We need 400,000 a year of a part that closes the gear opening under each arm end of a toy quadcopter and keeps the propeller off walls. Datum: the arm's flat underside on the rotor axis; up and outboard are positive, in mm.

- Opening: radius 9.05, with a lobe of radius 2.15 centred 9.75 inboard. Gear and pinion reach down to -1.4 and must run free.
- Arm: a 1.1 pilot hole, 4.4 deep, 11.2 outboard, for a 1.4 x 5 tapping screw with a 2.7 head; two 1.3 holes, 2.8 deep, 11.4 inboard and 3.5 to each side. Its edge lies 12 to 13 from the axis and curves up.
- Rotor shaft: lower end at -1.2 ±0.2; with the propeller off, no lower than -1.7.
- Propeller: radius 65, 29 up.
- Room: 90 from the axis, 43 up.

A wall presses inward with 0.45 N anywhere on the rim, with the craft leaning up to 30°. Water must drain out.

Cover and bumper share one polypropylene moulding, which saves a joint at every corner and bends in a knock. The cover is a cup 2.6 mm high with a 0.7 mm floor. Two 1.4 mm pegs grip the inboard holes and one screw holds the outboard side. A small pad stops the shaft at -1.5, and a slot at the inboard end drains the cup.

Two struts, 2 mm wide and 2.3 deep, leave at 25 degrees to each side. They pass flat under the arm's edge before they climb. The rim is an arc of 79.5 mm radius over 86 degrees. Its ends rise about 4 mm above the blade plane, so that they still lead when the craft leans, and finish in 4.6 mm balls.

An inward push on a ball acts 34 mm above the strut's root. If one strut took that moment alone, 0.45 x 34 / 1.4 gives 11 MPa, against about 25 at yield.

CAD program (CadQuery, mm):

```python
"""Guard. z = 0 is the underside of its cover, 2.6 below the arm's underside; x points outboard.

SEAM, POD_UNDERSIDE, GEAR_Z and COVER_Z are heights above the ground on which the craft stands.
"""

from math import atan2, cos, radians, sin, tan
import cadquery as cq

SEAM = 42  # height of the joint between the upper and lower halves of the craft's body
WALL = 0.7
PEG_BEAD = 0.06
ARM_DEPTH = 5.4
POD_UNDERSIDE = SEAM - ARM_DEPTH
CLEAR_D = 1.7
HEAD_BORE = 3
WELL_D = 4.5
MODULE = 0.3
PINION_TEETH = 9
GEAR_TEETH = 56
CENTRES = MODULE * (PINION_TEETH + GEAR_TEETH) / 2
GEAR_Z = 35.4
END_PLAY = 0.2  # at each end
POD_OPENING_R, PINION_ROOM_R = 9.05, 2.15
COVER_Z, COVER_R = 34, 9.8
COVER_H = POD_UNDERSIDE - COVER_Z
GUARD_R, GUARD_T, BALL_D = 79.5, 1.7, 4.6
GUARD_ARC = [(0, 16, 3), (8, 16.7, 3), (16, 18.7, 3), (25, 22.5, 2.9), (33, 27.8, 2.8), (39, 33, 2.7), (43, 35.6, 2.4)]  # angle, height, depth
STRUT_ANGLE, STRUT_W, STRUT_H, STRUT_BEND, STRUT_KNEE = 25, 2, 2.3, 2.5, 57
STRUT = [(9.4, 1.3), (14.4, 1.3), (21.2, 9.9), (31, 9.9)]  # radius, height; a bow runs on to the rail
GUARD_SCREW_U = 11.2
GUARD_SCREW_SEAT = 1.3
GUARD_PEG, GUARD_PEG_D, GUARD_PEG_L, GUARD_EAR_D = (-11.4, 3.5), 1.4, 2.4, 3
COVER_DRAIN_W = 1.5
REST_D, REST_GAP = 2.4, END_PLAY + 0.1  # the pad that holds a shaft up while its propeller is off


def post(d, start, end, draft):
    """A round post along z: d across at start, drafted toward end."""
    length = abs(end - start)
    cone = cq.Solid.makeCone(d / 2, d / 2 - length * tan(radians(draft)), length, cq.Vector(0, 0, start), cq.Vector(0, 0, end - start))
    return cq.Workplane(obj=cone)


def peg(d, length, tip):
    """A peg standing on z = 0, with a retaining bead halfway up and a nose that narrows by tip."""
    r, bead = d / 2, length / 2
    return (
        cq.Workplane("XZ")
        .polyline([(0, 0), (r, 0), (r, bead - 0.2), (r + PEG_BEAD, bead), (r, bead + 0.4), (r - tip, length), (0, length)])
        .close()
        .revolve(360, (0, 0, 0), (0, 1, 0))
    )


def gear_seat(r, pinion_r):
    """The outline round a main gear and its pinion."""
    return cq.Sketch().circle(r).push([(-CENTRES + 1, 0)]).slot(2, 2 * pinion_r).clean()


def rounded_bar(width, height):
    """The cross-section of a strut or rail."""
    return cq.Sketch().rect(width, height).vertices().fillet(0.7).reset()


def strut_path():
    """The middle line of a guard's strut, in the xz plane."""
    (x0, z0), (x1, z1), (x2, z2), (x3, z3) = STRUT
    slope = atan2(z2 - z1, x2 - x1)
    t = STRUT_BEND * tan(slope / 2)  # from a corner to the ends of its bend
    dx, dz = t * cos(slope), t * sin(slope)
    return (
        cq.Workplane("XZ")
        .moveTo(x0, z0)
        .lineTo(x1 - t, z1)
        .tangentArcPoint((x1 + dx, z1 + dz), relative=False)
        .lineTo(x2 - dx, z2 - dz)
        .tangentArcPoint((x2 + t, z2), relative=False)
        .lineTo(x3, z3)
        .bezier([(x3, z3), (STRUT_KNEE, z3), (GUARD_R, next(z for a, z, _ in GUARD_ARC if a == STRUT_ANGLE))])
        .wire()
    )


def rail_stations():
    """The upright planes along a guard's rail, each with the rail's depth there."""
    rows = [(-a, z, depth) for a, z, depth in GUARD_ARC[:0:-1]] + GUARD_ARC
    stations = []
    for a, z, depth in rows:
        c, s = cos(radians(a)), sin(radians(a))
        stations.append((cq.Plane(origin=(GUARD_R * c, GUARD_R * s, z), xDir=(c, s, 0), normal=(s, -c, 0)), depth))
    return stations


# gear cover with its ears and screw lug
guard = (
    cq.Workplane("XY")
    .placeSketch(gear_seat(COVER_R, PINION_ROOM_R + WALL))
    .extrude(COVER_H)
    .faces("<Z")
    .edges()
    .fillet(0.6)
)
for side in (-1, 1):
    place = (GUARD_PEG[0], side * GUARD_PEG[1], COVER_H)
    ear = cq.Workplane("XY", origin=place).circle(GUARD_EAR_D / 2).extrude(1 - COVER_H)
    guard = guard.union(ear).union(peg(GUARD_PEG_D, GUARD_PEG_L, 0.2).translate(place))
lug = (
    cq.Workplane("XY", origin=(GUARD_SCREW_U - 1.5, 0, COVER_H))
    .slot2D(3 + WELL_D, WELL_D)
    .extrude(0.2 - COVER_H)
)
guard = guard.union(lug)

# two cranked struts
strut = (
    cq.Workplane("YZ", origin=(STRUT[0][0], 0, STRUT[0][1]))
    .placeSketch(rounded_bar(STRUT_W, STRUT_H))
    .sweep(strut_path(), transition="transformed")
)
for side in (-1, 1):
    guard = guard.union(strut.rotate((0, 0, 0), (0, 0, 1), side * STRUT_ANGLE))

# rail with a ball at each end
sections = [rounded_bar(GUARD_T, depth).wires().val().moved(plane.location) for plane, depth in rail_stations()]
guard = guard.union(cq.Workplane(obj=cq.Solid.makeLoft(sections)))
end_angle, end_z, _ = GUARD_ARC[-1]
ball = cq.Workplane("XY", origin=(GUARD_R, 0, end_z)).sphere(BALL_D / 2)
for side in (-1, 1):
    guard = guard.union(ball.rotate((0, 0, 0), (0, 0, 1), side * end_angle))

# room for the gears, the shaft's rest, the drain, and the screw's hole
room = (
    cq.Workplane("XY", origin=(0, 0, WALL))
    .placeSketch(gear_seat(POD_OPENING_R, PINION_ROOM_R))
    .extrude(COVER_H)
)
drain = (
    cq.Workplane("XY", origin=(-CENTRES - PINION_ROOM_R, 0, WALL))
    .box(4 * WALL, COVER_DRAIN_W, COVER_H, centered=(True, True, False))
)
guard = guard.cut(room).union(post(REST_D, WALL, GEAR_Z - REST_GAP - COVER_Z, 20)).cut(drain)
underside = cq.Workplane(cq.Plane(origin=(0, 0, 0), xDir=(1, 0, 0), normal=(0, 0, -1)))
guard = (
    guard.copyWorkplane(underside)
    .pushPoints([(GUARD_SCREW_U, 0)])
    .cboreHole(CLEAR_D, HEAD_BORE, GUARD_SCREW_SEAT, COVER_H + 1)
)

result = guard
```
